Two long arms reach from a moving carriage into a screen press, each with a small gripper at its tip that takes the sheet's edge. Design the arm.

It lies across the top of the carriage's beam, which is 80 mm wide. Measured from the beam's centre line, the arm's end must be 522 mm out, and the gripper's axis is 21 mm further. Cast brackets with 30 mm legs hold the arm from below, one against each side of the beam, each with an M5 screw 60 mm from the centre line. Users shift the arms along the beam.

At the tip, a plate lies on top with M5 screws 12 and 90 mm from the end, and the lower jaw is held on the end face by one central M5 bolt.

The gripper weighs 0.25 kg and half a sheet 0.2 kg. The jaw passes only 1 mm above the press table, so sag counts. Ink and solvent are about. 400 a year.

Stiffness for little weight is the aim, with M5 fixings on the top, underside and end. A 20 x 20 mm T-slot profile in 6063 offers all of that as bought. It is sawn to 600 mm, and one end is tapped.

Its slots take the nuts for the brackets below and the gripper's plate above, so no cross holes are needed. The profile's central core, 4.3 mm, is tapped M5 to a depth of 15 mm for the lower jaw's bolt.

Of the length, 522 mm lies toward the press. The other 78 mm passes over the beam's rear half and leaves 38 mm behind it, enough for the second bracket's 30 mm leg.

Sag decides whether so slim a section will do. With 4.4 N at the gripper, 503 mm out from the beam's edge, and a second moment of area of about 7600 mm⁴, the tip drops 0.35 mm, and the arm's own weight adds less than 0.1 mm. That stays well inside the 1 mm above the table.

The part in OpenSCAD (millimetres):

```openscad
// Arm. It stands along z, with the middle of its length at the origin.
// The tapped end, toward the press, is at z = 300; the beam's centre line crosses at z = -222.

$fn = 96;

SMALL_GRID = 20;
mouth = 5;
lip = 1.8;
wide = 11.5;
wall = 3;
floor_depth = 6.35;
core = 4.3;
corner = 1.5;
ARM_TAP = 15;
ARM_TAP_D = 5;
ARM_L = 600;
eps = 0.01;

// One T-slot, its mouth at x = 0 and its floor towards -x.
module slot() {
    half = [
        [eps, mouth / 2],
        [-lip, mouth / 2],
        [-lip, wide / 2],
        [-wall, wide / 2],
        [-floor_depth, wide / 2 - floor_depth + wall]
    ];
    polygon(concat(half, [for (i = [len(half) - 1 : -1 : 0]) [half[i][0], -half[i][1]]]));
}

// T-slot extrusion along z, centred on the origin.
module profile(length) {
    linear_extrude(height = length, center = true)
        difference() {
            offset(r = corner)
                square(SMALL_GRID - 2 * corner, center = true);
            for (a = [0 : 90 : 270])
                rotate(a)
                    translate([SMALL_GRID / 2, 0])
                        slot();
            circle(d = core);
        }
}

difference() {
    profile(ARM_L);
    translate([0, 0, ARM_L / 2 - ARM_TAP])
        cylinder(d = ARM_TAP_D, h = ARM_TAP + eps);
}
```
